This panel closes the nose of a tipping engine hood, and cooling air passes through it. Positions are on its inner face, from the middle of the bottom edge: back, up, half width.

- Side panels and roof meet it along these points: (0, 0, 296), (0, 28, 305), (0, 40, 284), (32, 87, 261) and, at the roof, (244, 299, 284).
- The hood's hinge bar, 464 x 32 mm, lies behind the panel from 4 to 36 mm up. It has four M8 threads 20 mm up, at 129 and 204 mm either side of the middle.
- A perforated panel of 436 x 247 mm is fixed behind the sloping upper part by four welded M6 studs, midway across and with its lower edge 35 mm up the slope from (32, 87). The air's opening must stay within it and measure at least 500 cm2.
- The hood is opened by hand, and branches brush it.
- 60 a year.

The points at the seams describe three flats, so one sheet with two folds makes the panel without a weld across the nose. It is 1.9 mm DC01, laser-cut and folded to 3 mm inside radius; DC01 folds and welds easily to the neighbouring sheets.

The lowest flat is upright and 40 mm high, so the 32 mm hinge bar lies flat against it. Four 9 mm holes take its screws with some play for lining up the hood. A narrow band then leans back, and the main face follows at 45 degrees.

The air's opening is in that face. It is 388 mm wide and 202 mm high, with rounded corners, and gives about 590 cm2 before the perforated panel takes its share. It stays at least 22 mm inside that panel's edge, so the cut rim behind is hidden.

The part in CadQuery (millimetres):

```python
"""Hood front, drawn where it stands on the machine: x to the left, y back, z up.

The middle of its bottom edge, on the inner face, lies at (0, -52, 775).
"""

import math
import cadquery as cq

T2 = 1.9
T5 = 4.76
SIDES = (1, -1)  # left, right
CLEAR = {3: 3.4, 4: 4.5, 5: 5.5, 6: 6.6, 8: 9, 10: 11, 12: 13.5, 16: 17.5, 20: 22}
HOOD_TOP = (240, 1084)
HOOD_SLOPE = 11.3
HOOD_NOSE = [(-52, 775), (-52, 815), (-20, 862)]
NOSE_R = 3
CORNER_FACET, CHEEK = ((341, 94, 937), (0.37, -0.68, 0.64)), [(309, -50, 810), (441, 113, 893), (483, 312, 645)]
VENT_R = 14
FRONT_VENT = [(108, 260), (190, 230), (194, 197), (148, 106), (96, 110), (49, 58)]  # its left half
LEAF_Z = (779, 811)
LEAF_SCREWS_X = (129, 204)


def mirrored(*half):
    """The corners of an outline that is symmetric about u = 0, from those of its right half."""
    return [*half, *((-u, v) for u, v in half[::-1] if u)]


HOOD_FACE = cq.Plane(origin=(0, *HOOD_NOSE[2]), xDir=(1, 0, 0), normal=(0, -1, 1))
HOOD_CORNER = cq.Plane(origin=CORNER_FACET[0], normal=CORNER_FACET[1])
a, b, c = (cq.Vector(*p) for p in CHEEK)
HOOD_CHEEK = cq.Plane(origin=a, xDir=b - a, normal=(c - a).cross(b - a))
LEAF_SCREWS = [(s * x, sum(LEAF_Z) / 2) for s in SIDES for x in LEAF_SCREWS_X]


def hood_room():
    """The space under the front of the hood: its sheet lies on this solid's faces."""
    # the 45 degree face ends where it meets the roof
    rise = math.tan(math.radians(HOOD_SLOPE))
    foot = HOOD_NOSE[2][1] - HOOD_NOSE[2][0]
    top_y = (HOOD_TOP[1] - HOOD_TOP[0] * rise - foot) / (1 - rise)
    room = (
        cq.Workplane("YZ", origin=(-600, 0, 0))
        .polyline([*HOOD_NOSE, (top_y, top_y + foot), (top_y, HOOD_NOSE[0][1])])
        .close()
        .extrude(1200)
        .edges(
            cq.selectors.NearestToPointSelector((0, *HOOD_NOSE[1]))
            + cq.selectors.NearestToPointSelector((0, *HOOD_NOSE[2]))
        )
        .fillet(NOSE_R)
    )
    for plane in (HOOD_CORNER, HOOD_CHEEK):
        outside = cq.Workplane(plane).rect(3000, 3000).extrude(1500)
        room = room.cut(outside).cut(outside.mirror("YZ"))
    return room


def skin_on(room):
    """A bent sheet on the forward faces of a room that run along x."""
    faces = [f for f in room.faces().vals() if abs(f.normalAt().x) < 1e-5 and f.normalAt().y < -0.6]
    return cq.Workplane().newObject([f.thicken(T2) for f in faces]).combine()


def make_hood_front():
    corners = mirrored(*FRONT_VENT)
    vent = cq.Sketch().polygon([*corners, corners[0]]).vertices().fillet(VENT_R)
    window = cq.Workplane(HOOD_FACE).workplane(offset=-T5).placeSketch(vent).extrude(2 * T5)
    screws = (
        cq.Workplane("XZ", origin=(0, HOOD_NOSE[0][0] + T5, 0))
        .pushPoints(LEAF_SCREWS)
        .circle(CLEAR[8] / 2)
        .extrude(2 * T5)
    )
    return skin_on(hood_room()).cut(window).cut(screws)


result = make_hood_front()
```
